An air-operated valve is held shut by a steel spring above its piston. This part closes the cylinder, backs the spring and stops the piston. Datum: the cylinder's open end, up positive.

- Cylinder: PVDF, 38 mm outside, with an M34 x 1.5 internal thread 12 mm deep.
- Spring: 24 mm outside. Its upper end must lie at 0. It pushes with 153 N shut and 200 N open.
- The piston's stop, 16.5 mm across, must be halted at 0 when the valve is fully open.
- An indicator pin, 4.5 mm in diameter, rises from the piston. Its tip is at +6 shut and +8.5 open, and must be seen to move.
- Air of up to 0.6 MPa acts on 705 mm² of piston.
- The liquid in the valve, at up to 0.45 MPa, lifts the piston with a further 110 N.
- Some valves stand 40 mm apart.
- It must come off for service; acid vapour is present.
- 600 a year.

At 0.6 MPa the air pushes with 705 × 0.6 = 423 N, and with the liquid's 110 N the piston pushes with 533 N. Spring and stop both pass that to the cap, so it is a screwed plug with a solid roof. PVDF stands the vapour and matches the cylinder. It is turned and threaded from bar.

A spigot 10 mm long carries the M34 x 1.5 thread. Its 25 mm pocket guides the 24 mm spring, and the pocket's roof lies at 0, where it serves as both spring seat and piston stop. The thinnest ring is at the thread's relief, 31.6 mm outside and 25 inside: 533 / 293 = 1.8 MPa.

The roof is 5 mm thick with a 5 mm hole for the pin, which shows 1 mm when shut and 3.5 mm when open. The flange is 38 mm, like the cylinder, so caps 40 mm apart clear each other. That leaves no room for a spanner on flats, so two 3 mm holes in the top take a pin spanner.

CAD program (CadQuery, mm):

```python
"""Valve cap. The cylinder's open end, the brief's 0, lies at z = 50; up is +z."""

import cadquery as cq

RELIEF_W = 3
RELIEF_DEEP = 1.2
ACTUATOR_D = 38
ACTUATOR_H = 50
CAP_THREAD, CAP_SPIGOT, CAP_T, CAP_PIN_R, CAP_PIN_HOLE, INDICATOR_D = 34, 10, 5, 13, 3, 5
PISTON_Z = 16
PISTON_T = 9
SPRING_D = 24
SPRING_L = 25

SPRING_TOP = PISTON_Z + PISTON_T + SPRING_L

male, outer, pin, pocket = CAP_THREAD / 2, ACTUATOR_D / 2, INDICATOR_D / 2, SPRING_D / 2 + 0.5
tip, top = ACTUATOR_H - CAP_SPIGOT, ACTUATOR_H + CAP_T

profile = [
    (pin, SPRING_TOP),
    (pocket, SPRING_TOP),
    (pocket, tip),
    (male - RELIEF_DEEP, tip),
    (male, tip + RELIEF_DEEP),
    (male, ACTUATOR_H - RELIEF_W),
    (male - RELIEF_DEEP, ACTUATOR_H - RELIEF_W),
    (male - RELIEF_DEEP, ACTUATOR_H),
    (outer, ACTUATOR_H),
    (outer, top - 1),
    (outer - 1, top),
    (pin, top),
]

result = (
    cq.Workplane("XZ")
    .polyline(profile)
    .close()
    .revolve(360, (0, 0, 0), (0, 1, 0))
    .faces(">Z")
    .workplane(origin=(0, 0, top))
    .pushPoints([(-CAP_PIN_R, 0), (CAP_PIN_R, 0)])
    .hole(CAP_PIN_HOLE, CAP_PIN_HOLE)  # for a pin spanner
)
```
